We need a vacuum-tight metal sleeve that joins a ceramic insulator to a stainless steel floor. Take the floor's air face as datum.

- Floor: 3.2 mm thick, with a 4.0 mm through hole, chamfered 0.2 mm at both ends, brazed to the sleeve.
- Insulator: 4.93 mm across its metallised band, which starts 2.0 mm above its lower end. Below that its foot is 4.48 mm across and stands on the sleeve.
- A live 1.3 mm wire runs on the axis. Keep 0.8 mm from it, even when it leans 0.2 mm.
- A ring of 0.5 mm silver wire must rest at the top joint, about 4 mm up.
- The next seal is 7.9 mm away.

Silver wants a gap of about 0.035 mm a side. Air pressure presses down with 2.5 N. The real load is steel shrinking more than ceramic after brazing at 980 °C, and again in 450 °C bakes. Quantity: 10,000 a year.

The sleeve must seal at both ends yet give between steel and ceramic, so I make it a thin shell of Kovar, whose expansion is near alumina's. At 10,000 a year it is deep drawn with one 0.3 mm wall; turning would cut most of the bar to swarf.

The neck is 3.93 mm outside, which leaves 0.035 mm a side in the hole, and runs the floor's full 3.2 mm. Its 3.33 mm bore stays 1.0 mm from a straight wire and 0.8 mm from a leaning one. A step rests on the floor and carries the insulator's foot.

Above it the bore is 5.0 mm, again 0.035 mm a side round the metallised band. The 2 mm of wall beside the foot touches nothing and can flex. The mouth flares to about 6.1 mm to hold the filler ring. Inside corners have a 0.2 mm radius for drawing.

CAD program (OpenSCAD, mm):

```openscad
// Sleeve.

$fn = 96;

CUP_FLOOR = 3.2;
SEAT_D = 4.0;
SHELL_D = 5.6;
SLEEVE_H = 4.0;
LIP = 0.3;  // the sleeve's flared mouth
SHELL_T = 0.3;  // the sleeve's wall
SHELL_R = 0.2;  // the sleeve's inside corners
BRAZE_GAP = 0.035;
NECK_D = SEAT_D - 2 * BRAZE_GAP;
WALL_R = (SHELL_D - SHELL_T) / 2;
NECK_R = (NECK_D - SHELL_T) / 2;
SLEEVE_LINE = [
    [NECK_R, -CUP_FLOOR],
    [NECK_R, SHELL_T / 2],
    [WALL_R, SHELL_T / 2],
    [WALL_R, SLEEVE_H - LIP],
    [WALL_R + LIP, SLEEVE_H]
];
BEND_R = SHELL_R + SHELL_T / 2;  // bends of the wall's centre line

function arc(c, r, a0, a1, n = 24) =
    [for (i = [0 : n]) let (a = a0 + (a1 - a0) * i / n) c + r * [cos(a), sin(a)]];

// One skin of the wall, from foot to mouth, at distance d from the centre line
// (d > 0: the bore side)
function skin(d) = concat(
    [SLEEVE_LINE[0] + [-d, 0]],
    arc(SLEEVE_LINE[1] + [BEND_R, -BEND_R], BEND_R + d, 180, 90),
    arc(SLEEVE_LINE[2] + [-BEND_R, BEND_R], BEND_R - d, -90, 0),
    arc(SLEEVE_LINE[3] + [BEND_R, -BEND_R * tan(22.5)], BEND_R + d, 180, 135),
    [SLEEVE_LINE[4] + d * [cos(135), sin(135)]]
);

function reverse(v) = [for (i = [len(v) - 1 : -1 : 0]) v[i]];

module sleeve() {
    rotate_extrude()
        polygon(concat(skin(SHELL_T / 2), reverse(skin(-SHELL_T / 2))));
}

sleeve();
```
